- Identifies a small air cylinder in service: type, stroke and pressure limit.
- Goes on the rim of the cylinder's front head, an anodised aluminium surface 50.55 mm across and 12.7 mm wide, with 0.2 mm chamfers at both edges.
- An air port 10.8 mm across at its mouth breaks the rim on the opposite side. The label must stay clear of it and of the fitting's wrench.
- It must be readable from one side without turning the cylinder.
- Sees grease, fingers and wiping, at -30 to +100 °C. It carries no load.
- Quantity: 1,200 a year.

The surface curves in one direction only, so a flat film can wrap it without creasing. I choose self-adhesive PET, 0.1 mm thick, which stands grease and wiping. It is laser cut, so a small batch needs no die.

The blank is 31.75 mm long and 7.87 mm high. Centred on the 12.7 mm rim, it leaves 2.4 mm above and below, well clear of the chamfers, where an edge could lift. Its length covers about 72° of the rim: short enough to read from one side, and far from the port opposite.

The corners are rounded to 0.8 mm, because a sharp corner is the first place that wiping peels up.

A blank film would identify nothing and warn of no pressure limit. So before it is cut, the film is printed with the type (twin-rod air cylinder, 1-1/16 in bore), the stroke (3/4 in, 19 mm) and the limit (13.8 bar, 200 psi), by thermal transfer with a resin ribbon, which stands grease and wiping. Each has its own line, in plain type with capitals 1.3 mm high: the longest line, the type, takes about 29 mm of the 31.75 mm.

CAD program (CadQuery, mm):

```python
"""Label. A printed film, wrapped round the front head's rim about -Y; the print is not modelled."""

from math import degrees
import cadquery as cq

IN = 25.4
head_d = 1.99 * IN
label_length, label_height, label_t, label_corner = 1.25 * IN, 0.31 * IN, 0.1, 0.8
label_wrap = degrees(label_length / (head_d / 2 + label_t / 2))

label = (
    cq.Workplane("XZ")
    .moveTo(head_d / 2 + label_t / 2, 0)
    .rect(label_t, label_height)
    .revolve(label_wrap, (0, 0, 0), (0, 1, 0))
    .edges().filter(lambda e: e.Length() < 2 * label_t)
    .fillet(label_corner)
    .rotate((0, 0, 0), (0, 0, 1), -90 - label_wrap / 2)
)

result = label
```
